- Carries five downward-looking sensors in a row, along a cart's direction of travel; 9 a year.
- All bars must aim their sensors alike without adjustment.
- Datum: the middle of the clamp that holds the bar, bore 30.4 mm, with a 3 mm pin from the side.
- Camera mount: 30.6 mm blind bore over the bar's front end, its floor 222 mm ahead; M5 cross bolt, level, at 206.5 mm.
- Fibre holder: 12 mm vertical spigot right through, 150 mm ahead.
- Three collars: 4 mm dog-point screws from above, 95 and 33 mm ahead and 66 mm behind.
- Junction box on top: M4 screws 117 and 193 mm behind, into a 25.2 mm round core inside the rear, whose head seats 220 mm behind.
- Load: sensors of 1.5 kg in all; 50 N if the front snags.

Everything slides over a 30 mm tube or into it, so I take 30 × 2 mm drawn 6061, which leaves 26 mm inside for the core. The length is 442 mm, from the camera mount's floor to the core's head.

The aim lies in the holes. All are drilled in one jig with the bar held once, so every sensor takes its direction from the same setting. The dog points get 4.1 mm holes and the clamp's pin 3.2 mm, close enough to locate. The M4 screws only hold, so they get 4.5 mm. The camera mount's M5 bolt alone keeps the camera from rolling round the bar. In the usual 5.5 mm holes, 0.25 mm of play at a radius of 15 mm would let it lean about 1° either way, and the cameras wouldn't all aim alike. So its holes are 5.2 mm, which leaves 0.4° in the bar, as at the clamp's pin. I ask the mount's designer to have its cross hole drilled to 5.2 mm too; over the mount's width of 60 mm that adds 0.2°. The fibre holder's hole is 12.2 mm through both walls.

A 50 N snag some 250 mm ahead gives about 11 N m at the collar hole nearest the clamp, or 11 MPa. Strength is no issue, and the thin wall keeps the mass low. Anodising protects the surface where clamps slide.

CAD program (FreeCAD, mm):

```python
"""Sensor bar, along z: its front is toward -z, its top toward -y, and the middle of its clamp at z = 0. Places named _Y are measured along it. The holes, drilled in one jig, aim every sensor the same way."""

import FreeCAD as App
import Part
from FreeCAD import Vector

BAR_D, BAR_WALL = 30, 2  # diameter and wall
DOWEL_HOLE = 3.2
BAR_FRONT, BAR_REAR = -222, 220  # its two ends; with its sensors and core the bar balances about its clamp
CAMERA_BOLT_Y = -206.5
CAMERA_BOLT_HOLE = 5.2  # close on the M5 bolt, which alone keeps the camera from rolling round the bar
FIBRE_Y = -150
SPIGOT_D = 12
COLLAR_T = 16
DOG_HOLE = 4.1
RADIOMETER_Y, NDVI_Y, SONAR_Y = -103, -41, 58  # front faces of the three collars
JUNCTION_Y = 155
JUNCTION_BOLTS = (-38, 38)
CLEAR = {3: 3.4, 4: 4.5, 5: 5.5, 6: 6.6, 8: 9}  # clearance holes
X = Vector(1, 0, 0)
Y = Vector(0, 1, 0)


def round_tube(d, wall, z0, z1):
    """Round tube along z."""
    outer = Part.makeCylinder(d / 2, z1 - z0, Vector(0, 0, z0))
    inner = Part.makeCylinder(d / 2 - wall, z1 - z0 + 2, Vector(0, 0, z0 - 1))
    return outer.cut(inner)


BAR_HOLES = [(CAMERA_BOLT_Y, "x", CAMERA_BOLT_HOLE), (FIBRE_Y, "y", SPIGOT_D + 0.2)]  # right through
BAR_TOP_HOLES = [*[(y + COLLAR_T / 2, DOG_HOLE) for y in (RADIOMETER_Y, NDVI_Y, SONAR_Y)], *[(JUNCTION_Y + s, CLEAR[4]) for s in JUNCTION_BOLTS]]

bar = round_tube(BAR_D, BAR_WALL, BAR_FRONT, BAR_REAR)
for z, way, d in BAR_HOLES:
    axis = X if way == "x" else Y
    bar = bar.cut(Part.makeCylinder(d / 2, 2 * BAR_D, Vector(0, 0, z) - axis * BAR_D, axis))
for z, d in BAR_TOP_HOLES:
    bar = bar.cut(Part.makeCylinder(d / 2, 4 * BAR_WALL, Vector(0, -BAR_D / 2 - 2 * BAR_WALL, z), Y))
bar = bar.cut(Part.makeCylinder(DOWEL_HOLE / 2, 4 * BAR_WALL, Vector(BAR_D / 2 - 2 * BAR_WALL, 0, 0), X))

result = bar
Part.show(result)
```
